In a robot's wrist, a belt drives the wave generator of a 50:1 strain-wave reducer. This part takes the belt's pull and turns the wave generator.

Distances are along the axis, inward from the belt's middle plane.
- Belt: HTD 5M, 9 mm wide; 28 teeth needed for the ratio.
- Ball bearing 25 × 37 × 7 mm, from 10 to 17 mm. It takes thrust both ways. A plate 1 mm thick with a 34 mm bore holds its outer ring, on the belt's side.
- Lip seal 24 × 32 × 4 mm, from 18 to 22 mm.
- Wave generator: face at 25 mm, 8 mm bore through to 49 mm, three M3 threads on a 16 mm circle.
- Ball bearing 8 × 16 × 5 mm, from 50 to 55 mm; it floats.
- A cover lies 10.5 mm outside the belt's middle plane.
- Peak 1 N m, up to 3,600 rpm.
- Make 500 a year.

Two bearings stand on either side of the wave generator, and the belt pulls outside both. A pulley on a separate shaft would need a key or clamp in a very short space, so pulley and shaft are one piece of C45. All seats are finished true to each other, and the belt grooves are milled afterwards.

The rim is 43.4 mm across and 11 mm wide, 1 mm wider than the belt on each side. A 28 mm shoulder, which passes the plate's 34 mm bore, meets the larger bearing. That seat is 0.01 mm oversize, for a light press.

Next comes the 24 mm seal surface, ending in a cone that opens the lip. An 8 mm stem then runs through the wave generator to the small bearing.

The seal surface can't stay as turned. At 3,600 rpm the lip runs at 4.5 m/s, which calls for 55 HRC, and untreated C45 stays under 25 HRC; a turned spiral would also pump grease past the lip. So this surface is induction-hardened to 55 HRC, about 1 mm deep, and plunge-ground to Ra 0.2 to 0.8 µm. The hardening fades out on the cone, whose chamfered end is only 0.5 mm thick over the screw holes.

The heat would warp finished seats, and the screw holes pass only 2.3 mm under the seal surface. So the larger bearing's seat, the seal surface and the whole 8 mm stem are first turned 0.3 mm oversize, and the seal surface is hardened; then all three are ground to size in one clamping, and the holes are drilled after that. The stem is ground over its full length because it has only 0.01 mm of play in the wave generator. At the 28 mm shoulder and at the stem's foot the wheel may leave a corner radius of 0.2 mm, which the 0.3 mm chamfers on the bearing and on the wave generator's bore clear.

Three M3 × 35 screws of class 12.9 pass through from the rim's face and grip 4.5 mm of thread. Their friction carries over 10 N m against 1 N m. The heads stay 2 mm off the cover.

CAD program (build123d, mm):

```python
"""J5 pulley. It turns about the X axis; the belt's middle plane is at x = -82, and inward is +x."""

import math
from collections import namedtuple
from build123d import *

CENTRE = (0, 0)
LEAD = 0.5
RAMP, RAMP_ANGLE = 2.5, 30  # depth and slope of the cone that leads an O-ring into its bore; steeper than ISO 3601-2
BEARING_PRESS = 0.01  # k5 shafts and N6 bores, for the rings that nothing clamps
NOSE_LENGTH, NOSE_DROP = 2.6, 3  # the cone on a shaft that enters a lip seal
PITCH = {3: 0.5, 4: 0.7, 5: 0.8, 6: 1, 8: 1.25, 10: 1.5, 12: 1.75}
CLEARANCE = {3: 3.4, 4: 4.5, 5: 5.5, 6: 6.6, 8: 9, 10: 11, 16: 18}
CHEEK_WEB = 68
J5_SEAT = -32
J5_OUTPUT = -57
J5_BEARING, J5_SEAL, SMALL_BEARING = (25, 37, 7), (24, 32, 4), (8, 16, 5)  # the J5 input runs in a bearing on each side of its wave generator
BELT_PITCH = 5
GROOVE_DEPTH, GROOVE_R, GROOVE_TIP_R, GROOVE_MOUTH = 2.2, 1.6, 0.5, 4.26  # HTD 5M: a round floor, flared flanks and rounded tips
J5_PULLEYS = (18, 28)
WRIST_BELT_X = 82


def point(axis, level, spot=CENTRE):
    """The point at that level along the axis."""
    a, b = spot
    return Vector({"X": (level, a, b), "Y": (a, level, b), "Z": (a, b, level)}[axis[-1]])


def across(axis, level):
    """The sketch plane at that level, in which spots are given."""
    return {"X": Plane.YZ.offset(level), "Y": Plane.XZ.offset(-level), "Z": Plane.XY.offset(level)}[axis[-1]]


def wrap(circles, grow=0):
    """A closed outline of arcs and tangents that runs anticlockwise round circles (a, b, radius)."""
    circles = [(Vector(a, b), r + grow) for a, b, r in circles]
    normals = []
    for (p, r), (q, s) in zip(circles, circles[1:] + circles[:1]):
        normals.append(math.atan2((q - p).Y, (q - p).X) - math.acos((r - s) / (q - p).length))
    edges = []
    for k, (p, r) in enumerate(circles):
        start, end = normals[k - 1], normals[k]
        sweep = (end - start) % math.tau if r > 0 else -((start - end) % math.tau)
        first, middle, last = (Vector(math.cos(t), math.sin(t)) for t in (start, start + sweep / 2, end))
        q, s = circles[(k + 1) % len(circles)]
        edges += [Edge.make_three_point_arc(p + first * r, p + middle * r, p + last * r), Edge.make_line(p + last * r, q + last * s)]
    return Wire(edges)


def prism(circles, axis, start, end, draft=0, grow=0):
    """An outline extruded from start to end; with draft it narrows toward the end."""
    foot = across(axis, start) * wrap(circles, grow)
    if not draft:
        return Solid.extrude(Face(foot), point(axis, end - start))
    return Solid.make_loft([foot, across(axis, end) * wrap(circles, grow - abs(end - start) * math.tan(math.radians(draft)))], ruled=True)


def rod(axis, start, end, d, centre=CENTRE, draft=0):
    """A cylinder from start to end; with draft it narrows toward the end."""
    plane, length = Plane(point(axis, start, centre), z_dir=point(axis, end - start)), abs(end - start)
    if not draft:
        return Solid.make_cylinder(d / 2, length, plane)
    return Solid.make_cone(d / 2, d / 2 - length * math.tan(math.radians(draft)), length, plane)


Seat = namedtuple("Seat", "way top floor d centre fit ramp", defaults=(CENTRE, False, False))  # a round face or bore; fit: H7, with a lead-in; ramp: an O-ring enters it
Pocket = namedtuple("Pocket", "way top floor outline")  # a milled face or recess
Holes = namedtuple("Holes", "way top spots d depth kind", defaults=("drill",))  # kind: drill, tap, ream, or sink (flat-bottomed)
Slit = namedtuple("Slit", "way top floor d start end")  # a saw of diameter d runs in from one spot to the other


def ring(d, count, centre=CENTRE, start=0):
    """Spots evenly round a bolt circle."""
    turns = [math.radians(start + 360 * k / count) for k in range(count)]
    return [(centre[0] + d / 2 * math.cos(t), centre[1] + d / 2 * math.sin(t)) for t in turns]


def lead_in(seat):
    """A fitted bore's lead-in: its depth, its slope and the diameter of its mouth."""
    depth, angle = (RAMP, RAMP_ANGLE) if seat.ramp else (LEAD, 45)
    return depth, angle, seat.d + 2 * depth * math.tan(math.radians(angle))


def cutters(cut):
    """What one machined feature takes away."""
    down = -1 if cut.way[0] == "+" else 1
    if isinstance(cut, Pocket):
        return [prism(cut.outline, cut.way, cut.top, cut.floor)]
    if isinstance(cut, Slit):
        return [prism([(*spot, cut.d / 2) for spot in (cut.start, cut.end)], cut.way, cut.top, cut.floor)]
    if isinstance(cut, Seat):
        bore, (depth, angle, mouth) = rod(cut.way, cut.top, cut.floor, cut.d, cut.centre), lead_in(cut)
        return [bore + rod(cut.way, cut.top, cut.top + down * depth, mouth, cut.centre, angle) if cut.fit else bore]
    holes = [rod(cut.way, cut.top, cut.top + down * cut.depth, cut.d, spot) for spot in cut.spots]
    if cut.kind == "tap":
        floor = cut.top + down * (cut.depth + 2 * PITCH[cut.d])
        return [hole + rod(cut.way, cut.top, floor, cut.d - PITCH[cut.d], spot) for hole, spot in zip(holes, cut.spots)]
    return holes


def machine(cuts):
    """Cuts the features from the part that is being built."""
    for cut in cuts:
        add(cutters(cut), mode=Mode.SUBTRACT)


Screws = namedtuple("Screws", "m length way head face spots")


def cleared(screws, gap=0):
    return Holes(screws.way, screws.head, screws.spots, CLEARANCE[screws.m], abs(screws.head - screws.face) - gap)


CARRIER_SCREWS = Screws(4, 12, "-X", -CHEEK_WEB - 4, -CHEEK_WEB, ring(77, 6, start=30))
J5_PULLEY_SCREWS = Screws(3, 35, "-X", -WRIST_BELT_X - 5.5, J5_OUTPUT, ring(16, 3))
Round = namedtuple("Round", "axis start outside inside", defaults=((),))


def pulley_d(teeth):
    return round(teeth * BELT_PITCH / math.pi - 1.14, 2)


def pulley_blank(teeth):
    return pulley_d(teeth) + 0.4


def seal_nose(d, end, drop=NOSE_DROP):
    """The steps of a shaft that ends in a cone, over which a seal's lip is pushed."""
    return [(d, end - NOSE_LENGTH), (d, end, d - drop)]


# Finished sizes. The seal surface is induction-hardened to 55 HRC; then it, the larger bearing's seat and the stem are ground, and the holes drilled last
J5_PULLEY = Round("X", J5_PULLEY_SCREWS.head, [(pulley_blank(J5_PULLEYS[1]), 5.5 - WRIST_BELT_X), (28, CARRIER_SCREWS.head), (J5_BEARING[0] + BEARING_PRESS, CARRIER_SCREWS.head + J5_BEARING[2]),
                                               *seal_nose(J5_SEAL[0], J5_OUTPUT), (SMALL_BEARING[0] - 0.01, J5_SEAT + SMALL_BEARING[2])])


def contour(start, steps, side):
    """The corners (diameter, level) along the outside (side 1) or the bore (side -1), with a lead-in on the outer corners of steps over 1.5 long, where the diameter changes by over 1.9."""
    points, level = [], start
    for k, (d, end, *cone) in enumerate(steps):
        last = cone[0] if cone else d
        rises = [side * (d - steps[k - 1][::2][-1]) if k else 9, side * (last - steps[k + 1][0]) if k + 1 < len(steps) else 9]
        first, second = (0.3 if rise > 1.9 and end - level > 1.5 else 0 for rise in rises)
        points += [(d - 2 * side * first, level), (d, level + first), (last, end - second), (last - 2 * side * second, end)]
        level = end
    return list(dict.fromkeys(points))


def turn(blank):
    """Revolves a turned blank into the part that is being built."""
    outside = contour(blank.start, blank.outside, 1)
    inside = contour(blank.start, blank.inside, -1) or [(0, blank.start), (0, outside[-1][1])]
    section = Face(Wire.make_polygon([point(blank.axis, level, (0, d / 2)) for d, level in outside + inside[::-1]]))
    revolve(section, Axis((0, 0, 0), point(blank.axis, 1)))


def pulley_outline(teeth):
    """The circles of a timing pulley's rim: a tip, a floor and a tip for each groove."""
    tips_d, floors_d = pulley_d(teeth) - 2 * GROOVE_TIP_R, pulley_d(teeth) - 2 * (GROOVE_DEPTH - GROOVE_R)
    half = math.degrees(math.asin(GROOVE_MOUTH / tips_d))
    grooves = zip(ring(tips_d, teeth, start=-half), ring(floors_d, teeth), ring(tips_d, teeth, start=half))
    return [(*spot, r) for groove in grooves for spot, r in zip(groove, (GROOVE_TIP_R, -GROOVE_R, GROOVE_TIP_R))]


def cut_grooves(axis, teeth, start, end):
    """Mills a timing pulley's rim into the part that is being built."""
    waste = across(axis, start) * Face(Wire.make_circle(pulley_blank(teeth) / 2 + 0.5), [wrap(pulley_outline(teeth))])
    extrude(waste, end - start, dir=point(axis, 1), mode=Mode.SUBTRACT)


with BuildPart() as pulley:
    turn(J5_PULLEY)
    machine([cleared(J5_PULLEY_SCREWS)])
    cut_grooves("X", J5_PULLEYS[1], J5_PULLEY.start, J5_PULLEY.outside[0][1])

result = pulley.part
```
